On each arm of a quadcopter three motor leads run from the motor to the body. They need a cover that keeps them off the propeller above and off the carbon arm, which conducts.

Measured from the motor's axis along the arm:
- The leads leave a shrink sleeve at 31 mm. The body's floor plate begins at about 150 mm.
- The arm's top is flat, 10.7 mm wide between its chamfers. It must not be drilled.
- The leads are three silicone wires, 2.2 mm across, lying side by side. Their ends are soldered after they are in place.
- The lowest part of the propeller passes about 22 mm above the arm.
- Landings shake it at 20 g.

Quantity: 80,000 a year, four to an aircraft.

The section is constant, so a sawn length of extruded PVC tube does the job with no mould. PVC also insulates the leads from the carbon.

Three leads side by side take 6.6 mm. The bore is 8 x 3.5 mm, loose enough to push them through, and 1 mm walls make the outside 10 x 5.5 mm. That sits within the arm's 10.7 mm flat. With 1 mm corner radii the underside keeps an 8 mm flat for double-sided tape, so the arm needs no holes. Over 105 mm that is 840 mm2 of bond for a few grams of tube and wire.

The 105 mm length fits between sleeve and floor plate, and leaves the leads room to bend at both ends. A closed tube can't spring open as a clip-on channel can. In return, a damaged tube can't be changed without unsoldering the leads. A motor change means unsoldering them under either cover.

CAD program (CadQuery, mm):

```python
"""Lead duct. A closed tube: its floor is taped to the arm, and the leads are fed through before they are soldered.

x = 0 is its end at the motor, 35 mm from the motor's axis; the body lies toward -x. z = 0 is its underside."""

import cadquery as cq

DUCT_W = 10
DUCT_H = 5.5
DUCT_WALL = 1
DUCT_R = 1
DUCT_L = 105

outer = (
    cq.Workplane("YZ", origin=(0, 0, DUCT_H / 2))
    .rect(DUCT_W, DUCT_H)
    .extrude(-DUCT_L)
    .edges("|X")
    .fillet(DUCT_R)
)
bore = (
    cq.Workplane("YZ", origin=(0, 0, DUCT_H / 2))
    .rect(DUCT_W - 2 * DUCT_WALL, DUCT_H - 2 * DUCT_WALL)
    .extrude(-DUCT_L)
    .edges("|X")
    .fillet(DUCT_R / 2)
)

result = outer.cut(bore)
```
